- Anchors the fixed end of a suspension strut to a robot's hull.
- The hull is a 12 mm aluminium plate with a 17 H7 hole, reached from inside by an M16 nut.
- The strut's eye is 15 mm wide and 22 across. It turns on a 12 mm shoulder screw with an M10 thread 15 long.
- The far eye rests on a lever's face that stands 17 mm off the hull; both eyes must lie in one plane.
- The strut pushes with up to 3,000 N, square to the post, in the middle of the eye.
- It works in mud and salt water. We need 120 a year.

To keep the strut straight, the post's outer face has to stand 17 mm off the hull, level with the lever. That sets its length. It is turned from 42CrMo4 in one chucking, then tapped, given its flats and zinc plated.

- The body is 28 across, wider than the 22 mm eye, and its shoulder seats flat on the hull.
- The load acts 17 + 7.5 = 24.5 mm out, so it bends the post with 74 N·m. Heeling on the shoulder's rim, that pulls the bolt end with 74 / 0.0135 = 5.5 kN, or 41 MPa in its 13 mm relief.
- A 16.96 spigot takes the push sideways in the plate; the M16 thread behind it takes the nut.
- The M10 thread is 16 deep, for the screw's 15.
- Flats of 24, 8 mm long at the outer end, hold the post while the nut is tightened.

The part in FreeCAD (millimetres):

```python
"""Strut post."""

import FreeCAD as App
import Part
from FreeCAD import Vector

Z = Vector(0, 0, 1)
PITCH = {3: 0.5, 4: 0.7, 5: 0.8, 6: 1, 8: 1.25, 10: 1.5, 12: 1.75, 14: 2, 16: 2}


HULL_Y = 200
ARM_T = 15
ARM_Y = HULL_Y + 2
AXLE_Y = ARM_Y + ARM_T


def half_section(*steps):
    """A turned piece's half section through (diameter, z), or (diameter, z, chamfer)."""
    points, corners = [Vector(s[0] / 2, 0, s[1]) for s in steps], []
    for k, step in enumerate(steps):
        if len(step) > 2:
            for p in (points[k - 1], points[(k + 1) % len(points)]):
                corners.append(points[k] + (p - points[k]).normalize() * step[2])
        else:
            corners.append(points[k])
    return Part.Face(Part.makePolygon(corners + [corners[0]]))


def drill(shape, point, way, across, depth):
    return shape.cut(Part.makeCylinder(across / 2, depth, point, way))


def tap(shape, point, way, size, depth):
    """Blind threads, drilled three pitches deeper."""
    shape = drill(shape, point, way, size - PITCH[size], depth + 3 * PITCH[size])
    return drill(shape, point, way, size, depth)


def flats(shape, across, z0, z1):
    for y in (-across / 2 - 20, across / 2):
        shape = shape.cut(Part.makeBox(2 * across, 20, z1 - z0, Vector(-across, y, z0)))
    return shape


POST_D = 28
POST_FLATS = 24
STUD_SHANK = (0, -28), (16, -28, 1.5), (16, -11), (13, -11), (13, -8), (16.96, -8, 0.5), (16.96, 0)  # through the hull's side, to an M16 nut

top = AXLE_Y - HULL_Y
section = half_section(*STUD_SHANK, (POST_D, 0, 0.5), (POST_D, top, 0.5), (0, top))
part = section.revolve(Vector(0, 0, 0), Z, 360)
part = flats(part, POST_FLATS, top - 8, top)
part = tap(part, Vector(0, 0, top), -Z, 10, 16)

result = part.removeSplitter()
Part.show(result)
```
